- Centres a milling vise on its swivel base while the user turns it by hand; two other bolts clamp it down.
- Datum: the face where vise and base meet.
- Above it, the vise has a 20 mm bore, open through its 8 mm thick floor, which must turn freely. A sliding nut passes over the bore, 17 mm above the datum.
- Below it, the base has a 16 mm bore that runs 26 mm down into a keyway, which must stay clear.
- The vise must rest on the base's flat top and never on this part.
- Side load: cutting forces up to 1 kN. Coolant gets in.
- 3,000 a year.

The side load is small: 1,000 N on about 20 × 7 mm is 7 MPa, so plain C45 bar is enough, unhardened. What matters is that the two diameters run true to each other, so both are turned in one chucking and then ground.

The head is 19.95 mm, which gives 0.05 mm play in the vise. It stands 8 mm high, level with the top of the vise's floor, so it uses the whole bore and stays 9 mm clear of the nut. The bore has no roof that could rest on it. The shank is 16.03 mm, a 0.03 mm press fit that needs no other fastening. At 20 mm long it ends 6 mm short of the keyway. A 1 mm chamfer at each end starts the shank in the base and guides the vise down over the head.

The model, in OpenSCAD:

```openscad
// Pivot.

$fn = 96;

PIVOT_D = 20;
PIVOT_SHANK = 16;
PIVOT_H = 8;
PIVOT_SHANK_L = 20;
PIVOT_GRIP = 0.03;
RUN_PLAY = 0.05;
CHAMFER = 1;

module pivot() {
    head_r = (PIVOT_D - RUN_PLAY) / 2;
    shank_r = (PIVOT_SHANK + PIVOT_GRIP) / 2;

    rotate_extrude()
        polygon([
            [0, -PIVOT_SHANK_L],
            [shank_r - CHAMFER, -PIVOT_SHANK_L],
            [shank_r, -PIVOT_SHANK_L + CHAMFER],
            [shank_r, 0],
            [head_r, 0],
            [head_r, PIVOT_H - CHAMFER],
            [head_r - CHAMFER, PIVOT_H],
            [0, PIVOT_H]
        ]);
}

pivot();
```
